Where a robot's cable bundle passes over its turret, it must be held off the casting with ordinary nylon cable ties.

Datum: the midpoint between two M6 tapped holes in a flat face of the casting.
- The holes are 22 mm apart, in line with the bundle's direction.
- The bundle is 26 mm across. Its axis runs parallel to the row of holes, 30 mm above that face and 37 mm to one side.
- Ties are up to 9 mm wide.
- Someone may pull the bundle sideways with 100 N during service.
- Oil mist and dust; edges must not cut ties or sleeves.
- Two are used in each robot, which makes 3,000 a year.

A strip folded once does the job: a foot under the two screws and an upright that touches the bundle's side, 24 mm from the holes. At 3,000 a year laser cutting and one bend need no tool of their own.

I take 3 mm DC01, 40 mm wide. The 100 N pull acts 30 mm up, so the foot sees up to 3,000 N mm. Between and beside its two 6.6 mm holes that acts on 26.8 × 3² / 6 = 40 mm³, or 75 MPa, which this soft steel bears.

The tie passes through two slots, 10 × 4 mm, one above and one below the bundle's axis and 22 mm apart. It therefore pulls the bundle flat against the upright. Above the upper slot 7 mm of metal remains.

The inside bend radius is 3 mm, one thickness. Tumbling takes the laser's edge off before painting, so that the slots don't saw through the ties.

The model, in FreeCAD:

```python
"""Tie bracket. The foot lies on z = 0, and x = 0 is the upright's face that touches the bundle; the brief's datum is at x = -24."""

import math
import FreeCAD as App
import Part
from FreeCAD import Vector

CLEAR = {3: 3.4, 4: 4.5, 5: 5.5, 6: 6.6, 8: 9, 10: 11, 12: 13.5, 16: 17.5, 20: 22}
SHEET = 3

BRACKET_WIDE = 40
BRACKET_FOOT = 36
BRACKET_HIGH = 50
BRACKET_SCREWS = [(-24, -11), (-24, 11)]
TIE_SLOT, TIE_SPAN, TIE_DROP = (10, 4), 22, 20  # a cable tie passes two slots, their middle so far from the bracket's end


def folded(foot, high, thick, wide, screws):
    """A strip bent from the foot into the upright, inside radius one thickness."""
    y = -wide / 2
    bend = 2 * thick  # outside radius, and the bend's centre from both outer faces
    outer = bend * math.sqrt(0.5)
    inner = thick * math.sqrt(0.5)

    p1 = Vector(-foot, y, 0)
    p2 = Vector(-bend, y, 0)
    p3 = Vector(0, y, bend)
    p4 = Vector(0, y, high)
    p5 = Vector(-thick, y, high)
    p6 = Vector(-thick, y, bend)
    p7 = Vector(-bend, y, thick)
    p8 = Vector(-foot, y, thick)
    profile = Part.Wire([
        Part.makeLine(p1, p2),
        Part.Arc(p2, Vector(-bend + outer, y, bend - outer), p3).toShape(),
        Part.makeLine(p3, p4),
        Part.makeLine(p4, p5),
        Part.makeLine(p5, p6),
        Part.Arc(p6, Vector(-bend + inner, y, bend - inner), p7).toShape(),
        Part.makeLine(p7, p8),
        Part.makeLine(p8, p1),
    ])
    strip = Part.Face(profile).extrude(Vector(0, wide, 0))
    holes = [Part.makeCylinder(CLEAR[6] / 2, thick + 2, Vector(sx, sy, -1)) for sx, sy in screws]
    return strip.cut(holes)


def tie_slot(z):
    """A slot lying along y, through the upright at height z."""
    length, width = TIE_SLOT
    r = width / 2
    half = length / 2 - r
    x = -SHEET - 1
    p1 = Vector(x, -half, z - r)
    p2 = Vector(x, half, z - r)
    p3 = Vector(x, half, z + r)
    p4 = Vector(x, -half, z + r)
    profile = Part.Wire([
        Part.makeLine(p1, p2),
        Part.Arc(p2, Vector(x, half + r, z), p3).toShape(),
        Part.makeLine(p3, p4),
        Part.Arc(p4, Vector(x, -half - r, z), p1).toShape(),
    ])
    return Part.Face(profile).extrude(Vector(SHEET + 2, 0, 0))


part = folded(BRACKET_FOOT, BRACKET_HIGH, SHEET, BRACKET_WIDE, BRACKET_SCREWS)
middle = BRACKET_HIGH - TIE_DROP
tie_slots = [tie_slot(middle - TIE_SPAN / 2), tie_slot(middle + TIE_SPAN / 2)]

result = part.cut(tie_slots)
Part.show(result)
```
